- Turned by hand to push a tailstock's clamping bolt sideways, which lines the unit up in the table's slot.
- Datum: the axis of the bolt's hole, and the table's surface. The screw is level, 14 above the table.
- Foot: rear face 57 from the datum axis; M10 x 1.5 thread from there in to 31; a plain Ø8.5 hole on to the bolt.
- Bolt: Ø12, plain and upright. Its near side may lie anywhere from 6.75 to 5.25 from the datum axis.
- Push of about 250 N, without tools.
- Grit and coolant on the table.
- 300 needed a year.

A push of 250 N on an M10 thread takes about 250 × 0.2 × 0.010 = 0.5 N m, which fingers can give on a knurled knob 26 mm across. A larger knob would soon foul the table, since this one already runs 1 mm above it.

The screw is 53.5 mm long under its collar. With the bolt pushed as far away as it goes, the collar is still 1.75 mm off the foot, so it never stops the push early. The front 30 mm is a plain nose of 8 mm, which passes through the 8.5 mm hole. Nearly all of the 20.5 mm of thread behind it lies in the tapped length, wherever the bolt stands.

A collar 14 across and 16 long sets the knob about 18 mm behind the foot, with room for fingers.

All of it is round, so it is turned from free-cutting bar. The tip is case-hardened, as it rubs on the bolt under load, and the screw is blackened.

CAD program (OpenSCAD, mm):

```openscad
// Thumb screw, drawn upright with its nose towards -z; in use it lies level.
// Origin under the collar; the knob's rim is knurled.

$fn = 96;

BREAK = 0.5;  // chamfer of turned edges
THUMB_THREAD = 10;
KNOB_D = 26;
KNOB_T = 9;
KNOB_CHAMFER = 1;
KNOB_FILLET = 4;
COLLAR_D = 14;
COLLAR_L = 16;
THUMB_L = 53.5;
THUMB_NOSE_D = 8;
THUMB_NOSE_L = 30;
THUMB_RELIEF = 3;

// points of a quarter or other arc, from angle a0 to a1
function arc(centre, r, a0, a1, steps = $fn / 4) =
    [for (i = [0 : steps])
        let (a = a0 + (a1 - a0) * i / steps)
        centre + r * [cos(a), sin(a)]];

module screw_profile() {
    nose_r = THUMB_NOSE_D / 2;
    thread_r = THUMB_THREAD / 2;
    collar_r = COLLAR_D / 2;
    knob_r = KNOB_D / 2;
    thread_z = THUMB_NOSE_L - THUMB_L;
    knob_top = COLLAR_L + KNOB_T;

    polygon(concat(
        // nose
        [[0, -THUMB_L],
         [nose_r - BREAK, -THUMB_L],
         [nose_r, -THUMB_L + BREAK],
         [nose_r, thread_z - (thread_r - nose_r)]],
        // thread
        [[thread_r, thread_z],
         [thread_r, -THUMB_RELIEF]],
        // relief, filleted at both ends
        arc([nose_r + BREAK, -THUMB_RELIEF + BREAK], BREAK, 270, 180),
        arc([nose_r + BREAK, -BREAK], BREAK, 180, 90),
        // collar, filleted into the knob
        [[collar_r, 0]],
        arc([collar_r + KNOB_FILLET, COLLAR_L - KNOB_FILLET], KNOB_FILLET, 180, 90),
        // knob
        [[knob_r - KNOB_CHAMFER, COLLAR_L],
         [knob_r, COLLAR_L + KNOB_CHAMFER],
         [knob_r, knob_top - KNOB_CHAMFER],
         [knob_r - KNOB_CHAMFER, knob_top],
         [0, knob_top]]
    ));
}

module screw() {
    rotate_extrude() screw_profile();
}

screw();
```
